Design the visible half of a robot's track sprocket. It should look like a tank's drive wheel. Its partner, nearer the frame, gives the datum: z = 0 on that half's ring, z outward.

- Partner: a cup 22.8 mm across at its rim, z = 15.6, with its floor at z = 12.5; 26 mm across outside. Two opposite keys on the floor, 3 wide and 2 high, start 8.9 mm from the axis, in line with a tooth. Two pockets, 2.4 across and 0.5 deep, lie 4.7 mm off axis, square to the keys.
- An M3 x 8 screw, head 5.5 mm, holds both halves to a coupling whose end is at z = 11.
- Track: 7.5 mm pitch, 2.8 mm bars, 20 to a turn, with windows from z = 27.7 to 32.7. A cleat bridges each window on the ground side, 25.9 mm from the axis. Horns sweep in to 17.3 mm from the axis at z = 22.3 to 23.9.
- 7 N of track pull at stall.
- Number needed: 6,000 a year.

The toothed ring is 2 mm thick and sits in the middle of the windows, with 1.5 mm of play each side. Ten spokes carry it. They flare out from the 26 mm seam and so stay inside the sweep of the horns.

I mould it in ABS. The spokes taper from 3.6 mm at the seam to 1 mm at the face, and the core reaches down between them, so the open wheel needs no slides.

A 22.6 mm spigot centres the half in the cup, and slots 3.2 mm wide take the keys with 0.2 mm of play. The screw's head sits on a 1.5 mm floor at the bottom of a 9.4 mm bore, well below the face but open to a key. The screw then has 5 mm left for the coupling.

The hub is cored from behind to walls of about 1.3 mm round the bore and 1.5 mm on the outside, to avoid sink marks on the visible face. The gate is on the hidden foot, over a pocket. The teeth thin by 0.7 mm per face to guide the track.

The part in build123d (millimetres):

```python
"""Sprocket outer. The half that shows: a riveted ring on ten spokes, round a cored hub."""

from math import atan2, degrees, pi, radians, sin, tan
from build123d import *

DRAFT, BLEND = 1, 0.5  # degrees on moulded walls, and the radius of their inside corners
PITCH = 7.5
KNUCKLE_R = 1.4
TEETH = 20
SPOKES = 10
PITCH_R = PITCH / 2 / sin(pi / TEETH)
ROOT_R, TIP_R = PITCH_R - KNUCKLE_R - 0.03, 25.6
TOOTH_ROOT_W, TOOTH_TIP_W = 4.2, 1.6
TOOTH_TAPER = 0.7  # off each face at the tip, so that a tooth steers a track that has walked aside back onto the ring
RING_T, RING_SPAN, RING_BORE_R = 2, 29.2, 18
BAND_R, BAND_H, RIVET_R, RIVET_D = (19.2, 21.6), 0.4, 20.4, 1
RIVET_BACK_R = 21.7  # the rivets on the faces between the rings
WAIST_R, FLARE_R, FLARE_ARC, SEAM_Z, SHELL_T = 13, 21, 16, 15.6, 1.6
FLOOR_Z, FLOOR_T = 11, 1.5
HUB_R, HUB_ROOT_R, HUB_BORE, HUB_Z = 9.8, 11.2, 9.4, 28.5
SPOKE_W = (3.6, 1)  # at the waist, at the face
KEY_W, KEY_H, HUB_WALL, SLIP = 3, 2, 1.3, 0.2
M3_CLEAR = 3.4
FROM_BASE = (Align.CENTER, Align.CENTER, Align.MIN)


def lean(length):
    """What a wall of this length loses to draft."""
    return length * tan(radians(DRAFT))


def turned(*points, mode=Mode.ADD):
    """Revolves an outline of (r, z) about z, into the part that is being built. A third number rounds that corner."""
    with BuildSketch(Plane.XZ) as outline:
        Polygon(*[point[:2] for point in points], align=None)
        for r, z, radius in [point for point in points if len(point) == 3]:
            fillet(outline.vertices().sort_by_distance((r, z, 0))[0], radius)
    revolve(outline.sketch, Axis.Z, mode=mode)


def block(x, y, z, mode=Mode.ADD):
    """A box between three pairs of limits, into the part that is being built."""
    with Locations((min(x), min(y), min(z))):
        Box(*(abs(b - a) for a, b in (x, y, z)), align=Align.MIN, mode=mode)


def toothed_ring(bore_r):
    with BuildSketch() as tooth:
        Polygon((ROOT_R - 0.3, -TOOTH_ROOT_W / 2), (TIP_R, -TOOTH_TIP_W / 2), (TIP_R, TOOTH_TIP_W / 2), (ROOT_R - 0.3, TOOTH_ROOT_W / 2), align=None)
        fillet(tooth.vertices().group_by(Axis.X)[-1], TOOTH_TIP_W / 2)
    with BuildPart() as ring:
        with BuildSketch():
            Circle(ROOT_R)
            with PolarLocations(0, TEETH):
                add(tooth.sketch)
            Circle(bore_r, mode=Mode.SUBTRACT)
        extrude(amount=RING_T)
        for face, way in ((0, 1), (RING_T, -1)):
            turned((ROOT_R + SLIP, face), (TIP_R + SLIP, face), (TIP_R + SLIP, face + way * TOOTH_TAPER), (TIP_R, face + way * TOOTH_TAPER), mode=Mode.SUBTRACT)
    return ring.part


def rivets(r, z, way):
    """A rivet's head at each tooth, up or down from the face at z, into the part that is being built."""
    with Locations(Plane((0, 0, z), (1, 0, 0), (0, 0, way))), PolarLocations(r, TEETH):
        Cone(RIVET_D / 2, RIVET_D / 3, BAND_H, align=FROM_BASE)


def flare_of_outer():
    """The room inside the outer half's flare, from the seam to the face of its ring."""
    with BuildPart() as flare:
        with BuildSketch(Plane.XZ):
            with BuildLine():
                RadiusArc((WAIST_R, SEAM_Z), (FLARE_R, RING_SPAN), FLARE_ARC)
                Polyline((FLARE_R, RING_SPAN), (FLARE_R, RING_SPAN + RING_T), (0, RING_SPAN + RING_T), (0, SEAM_Z), (WAIST_R, SEAM_Z))
            make_face()
        revolve(axis=Axis.Z)
    return flare.part


face, foot, wall = RING_SPAN + RING_T, FLOOR_Z + FLOOR_T, HUB_WALL
spigot_r, bore_r = WAIST_R - SHELL_T - SLIP / 2, HUB_BORE / 2
with BuildPart() as spokes:
    with BuildSketch(Plane.YZ.offset(HUB_R - 1)):
        with Locations((0, SEAM_Z)):
            Trapezoid(SPOKE_W[0], face - SEAM_Z, degrees(atan2(2 * (face - SEAM_Z), SPOKE_W[0] - SPOKE_W[1])), align=(Align.CENTER, Align.MIN))
    spoke = extrude(amount=FLARE_R, mode=Mode.PRIVATE)
    with PolarLocations(0, SPOKES):
        add(spoke)
    turned((RING_BORE_R - lean(face - SEAM_Z), SEAM_Z), (TIP_R, SEAM_Z), (TIP_R, face), (RING_BORE_R, face))
    add(flare_of_outer(), mode=Mode.INTERSECT)
    with BuildSketch(Plane.XZ):  # the spokes' ridges arch from the sunken hub up to the ring
        with BuildLine():
            RadiusArc((HUB_R - 0.5, HUB_Z - 1), (RING_BORE_R + 0.5, face - 1), FLARE_ARC)
            Polyline((RING_BORE_R + 0.5, face - 1), (TIP_R, face - 1), (TIP_R, SEAM_Z), (HUB_R - 0.5, SEAM_Z), (HUB_R - 0.5, HUB_Z - 1))
        make_face()
    revolve(axis=Axis.Z, mode=Mode.INTERSECT)
with BuildPart() as half:
    turned((0, foot), (spigot_r - lean(SEAM_Z - foot), foot), (spigot_r, SEAM_Z), (HUB_ROOT_R, SEAM_Z), (HUB_R, HUB_Z - BAND_H), (HUB_R - 2, HUB_Z - BAND_H), (HUB_R - 2, HUB_Z), (0, HUB_Z))
    add(spokes.part)
    add(Pos(0, 0, RING_SPAN) * toothed_ring(RING_BORE_R + 0.2))
    turned((BAND_R[0], face), (BAND_R[1], face), (BAND_R[1], face + BAND_H), (BAND_R[0], face + BAND_H))
    rivets(RIVET_R, face + BAND_H, 1)
    rivets(RIVET_BACK_R, RING_SPAN, -1)
    turned((0, foot), (M3_CLEAR / 2, foot), (M3_CLEAR / 2, foot + FLOOR_T), (bore_r - lean(HUB_Z - foot), foot + FLOOR_T, BLEND), (bore_r, HUB_Z), (0, HUB_Z), mode=Mode.SUBTRACT)
    turned((bore_r + wall - lean(HUB_Z - foot), foot), (spigot_r - wall, foot), (HUB_R - wall, HUB_Z - RING_T, BLEND), (bore_r + wall, HUB_Z - RING_T, BLEND), mode=Mode.SUBTRACT)
    for side in (1, -1):
        block((side * (spigot_r - 3), side * WAIST_R), (-(KEY_W + SLIP) / 2, (KEY_W + SLIP) / 2), (foot, foot + KEY_H + SLIP), mode=Mode.SUBTRACT)

result = half.part
```
